- Covers one side of the orbit drive behind a C-arm's carrier; a second cover meets it at the mid-plane.
- Datum: the C's centre, in the mid-plane; x toward the supporting arm, z up.
- The casting's back curves through (1334, 0) and ends near (1172, ±637). Its flank is 152 mm off the mid-plane, with M6 holes at 1,290 mm radius, ±5°, and 1,200 mm, ±30°.
- A boss of 176 mm diameter leaves the casting along x.
- Two cable elbows of 108 mm diameter stand on the flank at (1165, 520) and (1160, −290).
- A neighbouring cover ends at 1,130 mm radius.
- The arm behind starts at x = 1,383 on the axis and rises from there, its face curving at 1,353 mm radius about (30, −30); this part turns past it.
- Wiped with disinfectant. 150 a year.

The casting sets the form, and the arm behind limits it. The shell's back curves at about 1,346 mm from the centre: 9 mm of air inside the 3 mm skin, and 37 mm to the arm on the axis. The arm's face closes in above that, and the shell's corners turn past it with about 14 mm to spare.

Such a large, unloaded skin suits thermoformed ABS. The flank stands at 170 mm, so four 15 mm panel clips fit between it and the casting, with their bases bonded inside. Walls lean 1.5° and the edge is rounded at 18 mm.

The router then fits the shell to its neighbours. The inner edge is cut at 1,132 mm radius, 2 mm from the next cover. Two 112 mm holes clear the elbows by 2 mm, so the shell goes on before them. A notch, half of a 190 mm square, clears the boss by 7 mm. The rim stops 0.5 mm short of the mid-plane.

The model, in build123d:

```python
"""Drive shell near."""

from functools import cache
from build123d import *

WALL = 3
DRAFT = 1.5
SEAM = 0.5  # gap at a trimmed rim
A4_FACE = 1392
BOSS_HOLE = 190
CARRIER_R = 1130
SHELL_R, SHELL_HALF, SHELL_FRONT = 1346, 170, 905  # the dark shell over the orbit drive
SHELL_CORNERS = [(860, 703), (1180, 648)]
FRAME_HALF = 152
ELBOW_D = 108
ELBOW_AT = [((1165, 520), -3), ((1160, -290), -14)]  # x and z on the shell, and the lean of the outlet
SIDE = Plane.XZ  # side view; its normal points to the near side
LOW, HIGH = (Align.CENTER, Align.CENTER, Align.MIN), (Align.CENTER, Align.CENTER, Align.MAX)
CUT, KEEP = Mode.SUBTRACT, Mode.INTERSECT


def both(half):
    return -half, half


ELBOWS = [Location(SIDE.offset(FRAME_HALF)) * Pos(*at) * Rot(Z=lean) for at, lean in ELBOW_AT]


def disc(d, z0, z1, at=(0, 0), mode=Mode.ADD):
    with Locations((*at, z0)):
        Cylinder(d / 2, z1 - z0, align=LOW, mode=mode)


def block(x, y, z, mode=Mode.ADD):
    with Locations((min(x), min(y), min(z))):
        Box(abs(x[1] - x[0]), abs(y[1] - y[0]), abs(z[1] - z[0]), align=Align.MIN, mode=mode)


def bore(place, d, depth, lead_in=0):
    with Locations(place):
        Cylinder(d / 2, depth, align=HIGH, mode=CUT)
        if lead_in:
            Cone(d / 2, d / 2 + lead_in, lead_in, align=HIGH, mode=CUT)


def pan(sketch, plane, depth, edge, wall=0, draft=DRAFT):
    """A drafted body that stands on the plane, its far edge rounded; with wall, the room inside it."""
    with BuildPart() as body:
        with BuildSketch(plane):
            add(sketch)
            if wall:
                offset(amount=-wall)
        extrude(amount=depth - wall, taper=draft)
        fillet(body.faces().sort_by(Axis(plane.origin, plane.z_dir))[-1].edges(), edge - wall)
    return body.part


def shell(body):
    """Adds a formed cover: the body, less its room."""
    add(body(0))
    add(body(WALL), mode=CUT)


@cache
def shell_body(wall=0):
    (x0, z0), (x1, z1) = SHELL_CORNERS
    with BuildSketch() as side:
        with BuildLine():
            Polyline((x1, z1), (x0, z0), (x0, -z0), (x1, -z1))
            ThreePointArc((x1, -z1), (SHELL_R, 0), (x1, z1))
        make_face()
        fillet(side.vertices().group_by(Axis.X)[-1], 90)
        fillet(side.vertices().group_by(Axis.X)[0], 30)
    return pan(side.sketch, SIDE, SHELL_HALF, 18, wall)


def boss_opening():
    """Where the A4 boss passes from the arm's covers into the drive shell."""
    with BuildPart() as opening:
        block((A4_FACE - 80, A4_FACE + 40), both(BOSS_HOLE / 2), both(BOSS_HOLE / 2))
    return opening.part


def drive_shell(elbows):
    with BuildPart() as cover:
        shell(shell_body)
        block((SHELL_FRONT, 1400), (-200, -SEAM), both(800), KEEP)
        with Locations(Location(SIDE)):
            disc(2 * CARRIER_R + 4, 0, 200, mode=CUT)
        add(boss_opening(), mode=CUT)
        for elbow in elbows:
            bore(elbow * Pos(Z=30), ELBOW_D + 4, 30)
    return cover.part


@cache
def make_drive_shell_near():
    return drive_shell(ELBOWS)


result = make_drive_shell_near()
```
